- Senses that the operating handle is on a disconnector's shaft, and then lifts an interlock bar.
- Datum: front face of the front plate; depths run back. The probe's axis lies 23.5 mm from the shaft's.
- The handle pushes a 2 mm thick pad with a 4 mm hole from depth -68 to -51.
- Guides: a 6.4 mm hole in a sheet at -40 to -38, and a 6.2 mm hole in the 5 mm front plate.
- Return spring: 8 mm outside, 6.8 mm inside, between that sheet and the pad; 3 to 11 N.
- Interlock bar: at depth 43 to 47, its lower edge 1.5 mm above the probe's axis. It must rise 4.5 mm and weighs under 1 N.
- Rear plate: at depth 52, with an 11 mm hole on the axis.
- A crank hub of 34 mm diameter turns on the shaft at depth 8 to 19.
- 800 a year; indoors.

A push along the axis has to become a lift across it, and a cone does that without a further lever.

- **Cone.** Its radius grows from 1 to 6 mm over 10 mm. The tip starts at the bar's front face, and the bar is fully up after 10 mm of push, before the handle is home. A 12 mm cylinder behind the cone then holds it there.
- **Stops.** A 9 mm shoulder behind the front plate keeps the spring from pushing the probe out. Inward, the cone would seat in the rear plate's 11 mm hole after 18 mm.
- **Waist.** The same 9 mm section leaves 2 mm to the crank's hub; 12 mm would leave 0.5 mm.
- **Stem.** It is 6 mm thick, to run in both guides and inside the spring.
- **Front end.** The probe goes in from behind, so the pad comes on last. A 4 mm tail is riveted over it, which calls for soft C10C steel.

It is turned from 12 mm bar, in light cuts because the stem is slender, and zinc plated.

The model, in CadQuery:

```python
"""Handle probe. The handle's socket, 36 across, pushes it in as it goes onto the isolating hub; its cone then lifts the blocking bar.
Drawn as riveted, with its 6 mm head in front of the pad; it is turned with a straight 4 mm tail, 4.1 mm long, so that the pad goes on"""

import cadquery as cq

SHEET = 2
PLATE = 5
BLOCKING_LAYER = 43
PROBE_FACE = -68
PROBE_STROKE = 18
PROBE_CONE = 10
PROBE_END = 4
PROBE_D = 6
PROBE_WAIST = 9
PROBE_HEAD = 12
PROBE_TIP = 2

edge = 0.5
start = PROBE_FACE - 1
shoulder = BLOCKING_LAYER - PROBE_STROKE - 2
foot = BLOCKING_LAYER - PROBE_CONE

profile = [
    (0, start),
    (PROBE_D / 2 - edge, start),
    (PROBE_D / 2, start + edge),
    (PROBE_D / 2, PROBE_FACE),
    (PROBE_END / 2, PROBE_FACE),
    (PROBE_END / 2, PROBE_FACE + SHEET),
    (PROBE_D / 2, PROBE_FACE + SHEET),
    (PROBE_D / 2, PLATE),
    (PROBE_WAIST / 2, PLATE),
    (PROBE_WAIST / 2, shoulder),
    (PROBE_HEAD / 2, shoulder),
    (PROBE_HEAD / 2, foot),
    (PROBE_TIP / 2, BLOCKING_LAYER),
    (0, BLOCKING_LAYER),
]
probe = cq.Workplane("XY").polyline(profile).close().revolve(360, (0, 0, 0), (0, 1, 0))

result = probe
```
